Beside each moulding in an inspection fixture we want a fixed metal face that shows where the fixture stands from front to back. There are two per machine, on mirrored sides, so 80 a year.

The plate goes on the front of an aluminium block 50 wide. Datum is the M5 thread on the centreline of the block's front, 14 deep and 13 below the block's top. The plate must stay within the block's width and rise at least 20 above the block at the side away from the moulding. A tab on the same face ends 50 below the thread, so keep clear of it. The screw is a 16 mm button head. There is no load beyond an occasional knock. I would like one drawing for both hands.

What counts is the face, and a face bolted flat against the block keeps its place from front to back even if the plate turns a little on its screw. One 5.5 hole is therefore enough.

I cut the plate by laser from 4 mm 6061, tumble it to take off the burrs and anodise it. That is stiff enough for knocks, and the screw keeps 12 mm in the block's thread.

It is 48 wide, 1 less on each side than the block. At the block's full 50 it would not stay within it: the screw leaves 0.25 of play each way in the hole, and a turn of 1 degree moves the upper corner out by another 0.6, which makes 0.85. The upper edge slopes from 8 above the hole on the moulding's side to 38 on the far side. The rounding takes 1.6 off that corner, so it stands 23.4 over the block there. The lower edge slopes too, from 30 to 14 below the hole, and stays 20 clear of the tab. The corners are rounded by 2.

The plate has no countersink and no bend, so it can be turned over: the same piece serves both hands.

CAD program (build123d, mm):

```python
"""Datum plate."""

import math
from types import SimpleNamespace as Sizes
from build123d import *

CLEAR = {2.5: 2.7, 3: 3.4, 4: 4.5, 5: 5.5, 6: 6.6, 8: 9, 10: 11}
UPRIGHT = {"Inner": Sizes(x=57, w=70, h=76, top=140, tab=101), "Outer": Sizes(x=330, w=50, h=100, top=205, tab=132)}
TAB_T = 4
HIGH = (Align.CENTER, Align.CENTER, Align.MAX)


def spots(on, points):
    return [on.location * Pos(*p) if isinstance(on, Plane) else on(*p) for p in points]


def drill(on, points, d, depth):
    with Locations(*spots(on, points)):
        Cylinder(d / 2, depth, align=HIGH, mode=Mode.SUBTRACT)


def outline(points, on=Plane.XY):
    """A flat face through the points; a third number rounds that corner."""
    shape = Face(Wire.make_polygon([p[:2] for p in points]))
    for x, y, r in (p for p in points if len(p) > 2):
        shape = shape.fillet_2d(r, [min(shape.vertices(), key=lambda v: math.hypot(v.X - x, v.Y - y))])
    return on * shape


w = UPRIGHT["Outer"].w - 2  # keeps it within the block when it shifts or turns a little on its screw
with BuildPart() as plate:
    extrude(outline([(-w / 2, -30, 2), (w / 2, -14, 2), (w / 2, 38, 2), (-w / 2, 8, 2)]), TAB_T)
    drill(Plane.XY.offset(TAB_T), [(0, 0)], CLEAR[5], TAB_T)

result = plate.part
```
